Background: a drum lifter grips the rim with a jaw and a hook, linked together in a housing on the carriage. This part is one side wall of that housing; both sides use the same piece. Datum: the jaw's pivot axis, forward and up positive.

- Pivots: 12 mm pins at (0, 0) and (0, 67). A boss 20 mm across and 10 long, bored 12, sits on the wall's inner face at each.
- Deck: top at -29 from x = -47 to -2. From there a tongue, 6 mm thick with its underside at -35, runs between the walls to x = 68.
- Roof and back: one 3 mm strip between the walls. Its back is at x = -47, and its top falls from 188 to 168 at x = 68.
- The link pins end 1 mm from the wall and have no other stop. They move between (48, 46) and (59, 30), and between (-8, 97) and (17, 93).
- Load per wall: 3.9 kN forward and down at the upper pivot, 2.3 kN back and up at the lower.
- 3,000 a year, used in damp stores.

The wall carries its load in its own plane, so thin sheet is enough if the pivots are helped. I choose 3 mm S355, laser-cut flat.

Alone, 3 mm would bear on the upper pin with 3,900/(3 x 12) = 108 MPa. Together with the boss, 13 mm bear and the pressure falls to 25 MPa. The 12 mm holes are reamed after welding, through wall and boss in one pass, because welding would pull holes finished earlier out of line. Cut at 12 mm, they would leave the reamer nothing to remove. So the laser cuts them at 11.5 mm, which is how the model shows them, and I ask the bosses' designer to bore those 11.5 mm too, instead of 12.

The lower edge stands on the deck at the rear, then steps down 6 mm to lie beside the tongue, so both can be welded. The upper edge follows the roof's 10 degree slope, with a 6 mm radius at the rear to match the roof's bend.

The front edge is at x = 68. That covers the jaw's link pin, which reaches x = 64 at its outermost, so the wall itself keeps the links on their pins.

The model, in OpenSCAD:

```openscad
// Cheek: the housing's side wall in side view, x forward and y up. The jaw's pivot, the brief's datum, is at (95, 828).

$fn = 96;

SHEET = 3;
PLATE = 6;
CARRIAGE_FRONT = 93;
CARRIAGE_TOP = 793;
HOUSING_REAR = 48;
HOUSING_FRONT = 163;
HOUSING_TOP = 996;
ROOF_SLOPE = 10;
DECK_TOP = CARRIAGE_TOP + PLATE;
CLAMP_X = 95;
HOOK_Z = 895;
JAW_Z = 828;
CLAMP_PIVOT_D = 12;
REAM = 0.5;  // the pivot holes are cut this much smaller, then reamed together with the bosses after welding
FRONT_R = 2;
REAR_R = 2 * SHEET;

// Height of the centre of a corner arc of radius r that touches the roof, at x
function under_roof(x, r) =
    HOUSING_TOP + (HOUSING_FRONT - x) * tan(ROOF_SLOPE) - r / cos(ROOF_SLOPE);

function arc(x, y, r, from, to, steps = 20) =
    [for (i = [0:steps])
        let (a = from + (to - from) * i / steps)
        [x + r * cos(a), y + r * sin(a)]];

front_x = HOUSING_FRONT - FRONT_R;
rear_x = HOUSING_REAR + REAR_R;

corners = concat(
    [[HOUSING_REAR, DECK_TOP], [CARRIAGE_FRONT, DECK_TOP], [CARRIAGE_FRONT, CARRIAGE_TOP]],
    arc(front_x, CARRIAGE_TOP + FRONT_R, FRONT_R, -90, 0),
    arc(front_x, under_roof(front_x, FRONT_R), FRONT_R, 0, 90 - ROOF_SLOPE),
    arc(rear_x, under_roof(rear_x, REAR_R), REAR_R, 90 - ROOF_SLOPE, 180)
);

linear_extrude(SHEET, center = true)
    difference() {
        polygon(corners);
        for (z = [HOOK_Z, JAW_Z])
            translate([CLAMP_X, z])
                circle(d = CLAMP_PIVOT_D - REAM);
    }
```
